Each cheek of the robot's elbow fork has a round recess, 116 across and 18 deep, with the end of the pivot pin inside. We want a lid for it: two per robot, 300 a year.

Zero is the cheek's flat outer face, 154 across, with four M5 tapped holes on a 130 circle at 45°. The pin's end comes to 3.5 mm below that face. A cable conduit runs past 12 mm outside it.

The lid carries no working load, but it gets knocked and catches weld spatter, and it must keep grinding dust off the nut. Fitters take it off to reach the pin. One design should serve both sides.

A plain disc turned from 6061-T6 bar needs no tooling at 300 a year, and the four holes are drilled on the mill. Being round and symmetrical, it fits either cheek.

It is 144 across, inside the 154 flat, and sits on a land 14 mm wide round the recess. The screws run through the middle of that land. The rim is 6 thick; with low button heads the whole stands under 9 mm out, clear of the conduit.

The middle is hollowed by 3 mm on the inside. That takes out weight and widens the gap over the pin's end to 6.5 mm, so a dent of 5 mm still won't touch it. A sloping shoulder joins the two thicknesses. The outer edge has a 2 mm chamfer, as hands and cables brush past it.

The model, in CadQuery:

```python
"""Elbow cover."""

import cadquery as cq

CLEAR = {3: 3.4, 4: 4.5, 5: 5.5, 6: 6.6, 8: 9, 10: 11}

# Section of (radius, z), with the rim's corners broken by 0.5 and 2
ELBOW_COVER = [
    (0, 3),
    (54, 3),
    (57, 0),
    (72 - 0.5, 0),
    (72, 0.5),
    (72, 6 - 2),
    (72 - 2, 6),
    (0, 6),
]

result = (
    cq.Workplane("XZ")
    .polyline(ELBOW_COVER)
    .close()
    .revolve(360, (0, 0), (0, 1))
    .faces(">Z")
    .workplane(origin=(0, 0, 6))
    .polarArray(130 / 2, 45, 360, 4)
    .hole(CLEAR[5])
)
```
